- A bottle sensor on a conveyor sits on an upright round post. This part holds the post to the side of a gate arm.
- Datum: the post's axis, at the arm's mid-height. x runs along the conveyor, y toward it, z up.
- Post: 12 mm across, vertical, passing 70 mm below this part and about 210 above. It must not turn or slip once set.
- Arm: a 50 mm square slotted profile along y, with its side face at x 60. The slot is 10 mm wide at z 0 and takes an M6 slot nut, whose thread starts 2 mm under the face.
- Room: a cross beam's face at y 14; a second arm's face at x -27, which comes closer for small bottles; the sensor's clamp comes down to z 27.
- Load: post, clamp and sensor, about 0.35 kg, and knocks by hand.
- Wiped down, 10 to 35 °C.
- 300 a year.

The post stands 60 mm from the face that carries it, so the part is a solid arm between the two. I mill it from 20 mm 6061 plate and anodise it for the wiping.

Its end, 40 x 20 mm, lies flat on the profile. One long M6 screw runs through the whole 76 mm length into the slot nut, so the part needs no flange and can slide along the slot before it is tightened. The screw passes 17 mm beside the post, which leaves 7.6 mm of metal between the two bores. Its head sits in a counterbore 6 mm deep, so nothing stands out toward the second arm, 11 mm away.

The post's hole is reamed to 12.1 mm. An M6 set screw in the nose takes up that play and holds the post at any height. The nose has 10 mm of metal in front of the post, enough for the full length of the set screw.

Both screws face the second arm, and its 11 mm gap is too small for a common hex key: the set screw needs about 17 mm and the long screw 25 mm. Tighten both before the second arm goes on. To reset them later, first slide that arm away until 30 mm is free.

The model, in CadQuery:

```python
"""Sensor foot. Origin on the post's axis; its +x end lies on the gate arm."""

import cadquery as cq

GRID = 50
ARMS = ((71, -1), (208, 1))  # each arm's middle, along x from the conveyor's middle, and its side away from the filling nozzle between the arms; set for bottles 66 across
SENSOR_POST_D = 12
SENSOR_POST_HOLE = 12.1
SENSOR_FOOT_HOLE = -17
SENSOR_OFFSET = 17
MAST_X = 140
SENSOR_POST_X = MAST_X - SENSOR_OFFSET
SENSOR_REACH = ARMS[1][0] - GRID / 2 - SENSOR_POST_X

nose = SENSOR_POST_D / 2 + 10
foot = (
    cq.Workplane("XY")
    .moveTo((SENSOR_REACH - nose) / 2, SENSOR_FOOT_HOLE / 2)
    .rect(SENSOR_REACH + nose, 40)
    .moveTo(0, 0)
    .circle(SENSOR_POST_HOLE / 2)
    .extrude(10, both=True)
    .faces("<X")
    .workplane(origin=(-nose, 0, 0))
    .hole(6, nose)
    .faces("<X")
    .workplane(origin=(-nose, SENSOR_FOOT_HOLE, 0))
    .cboreHole(6.6, 11, 6)
)

result = foot
```
